Your piece closes the top of a welded steel stand and carries a robot's cast base. Datum is the stand's centre.

- Below: four legs, 140 mm square, centred at (±430, ±430), and four rails 100 mm wide between them on the same lines. All are welded to your piece.
- Above: the base stands on four packers, 150 × 60 mm, centred at (±265, ±265) and set across the diagonals. Eight M20 screws come down at (±300, ±230) and (±230, ±300). Two 16 mm pins at (265, −265) and (−265, 265) locate the base.
- A round cover, 632 mm across, must pass up to the base from below.

An emergency stop puts up to 75 kN on one packer. We build 200 stands a year.

The frame below is welded, so a weldable S235 plate, cut by laser, is the natural choice. It is 1,030 mm square. The legs' outer faces lie at 500 mm, and the 15 mm ledge beyond them takes an 11 mm weld.

A 650 mm hole lets the cover through with 9 mm all round, and still leaves 43 mm of steel inside the nearest screw thread.

At 25 mm thick the plate gives the M20 threads 1.25 diameters, so no nuts are needed. It also has to bridge 115 mm from each packer's centre to the rails. Half of 75 kN on each rail, over about 250 mm of plate, makes roughly 165 MPa, which S235 stands in a rare stop.

Welding will pull the plate out of true. Threads and pin holes are therefore cut afterwards, through a jig, and the packers take up the warp. The pin holes are 0.03 mm under size, to hold the pins. The outline's edges are broken by 0.5 mm. So are the upper and lower edges of the 650 mm hole, which the laser leaves sharp, since hands lift the cover through it with only 9 mm to spare.

CAD program (build123d, mm):

```python
"""Top plate."""

from typing import NamedTuple
from build123d import *

BASE_HEADING = -90
PLATE_EDGE, CAST_EDGE = 0.5, 1  # chamfers on the cut edges that a hand meets
PEDESTAL = 1000
TOP_T = 25
TOP_LEDGE = 15
TOP_HOLE = 650
BASE_BOLT_AT = (300, 230)
DOWEL_FIT = 0.03
CUT = Mode.SUBTRACT


def grid(xs, ys):
    return [(x, y) for x in xs for y in ys]


def level(z, way=1, x=0, y=0):
    """A plane at that height that looks up (way 1) or down (way -1)."""
    return Plane((x, y, z), x_dir=(1, 0, 0), z_dir=(0, 0, way))


def faces_in(part, plane):
    """The flat faces that lie in the plane and look along it."""
    return [face for face in part.faces().filter_by(GeomType.PLANE)
            if face.normal_at().dot(plane.z_dir) > 0.999 and abs(plane.to_local_coords(face.center()).Z) < 0.01]


def rims(face, windows=False):
    """A face's outline; with windows, also those of its openings that aren't round holes."""
    return [face.outer_wire(), *(wire for wire in face.inner_wires() if windows and len(wire.edges()) > 1)]


def break_edges(form, planes, width=CAST_EDGE, windows=False):
    """Chamfers the rims of the faces that lie in those planes."""
    chamfer([edge for plane in planes for face in faces_in(form.part, plane) for wire in rims(face, windows) for edge in wire.edges()], width)


BASE_BOLTS = [(a * x, b * y) for x, y in (BASE_BOLT_AT, BASE_BOLT_AT[::-1]) for a, b in grid((1, -1), (1, -1))]
PAD_CORNER = sum(BASE_BOLT_AT) / 2
BASE_DOWELS = [(PAD_CORNER, PAD_CORNER), (-PAD_CORNER, -PAD_CORNER)]


class Plate(NamedTuple):
    length: float
    width: float
    thickness: float
    corner: float
    holes: list
    windows: list = []


def in_pedestal(places):
    """Places on the base, as they lie on the pedestal."""
    return [tuple(round(c, 6) for c in Vector(*p).rotate(Axis.Z, BASE_HEADING))[:2] for p in places]


TOP_PLATE = Plate(*[PEDESTAL + 2 * TOP_LEDGE] * 2, TOP_T, 12, [(TOP_HOLE, [(0, 0)]), (20, in_pedestal(BASE_BOLTS)), (16 - DOWEL_FIT, in_pedestal(BASE_DOWELS))])


def flat(plate):
    with BuildPart() as piece:
        with BuildSketch():
            RectangleRounded(plate.length, plate.width, plate.corner)
            for d, places in plate.holes:
                with Locations(*places):
                    Circle(d / 2, mode=CUT)
            for face in plate.windows:
                add(face, mode=CUT)
        extrude(amount=plate.thickness)
    return piece.part


plate = TOP_PLATE
windows = False
underside = True

with BuildPart() as piece:
    add(flat(plate))
    break_edges(piece, [level(plate.thickness), *[level(0, -1)] * underside], PLATE_EDGE, windows)
    # hands lift the base's cover through the large hole, so both its rims are broken too
    chamfer(piece.edges().filter_by(GeomType.CIRCLE).filter_by(lambda edge: abs(edge.radius - TOP_HOLE / 2) < 0.01), PLATE_EDGE)

result = piece.part
```
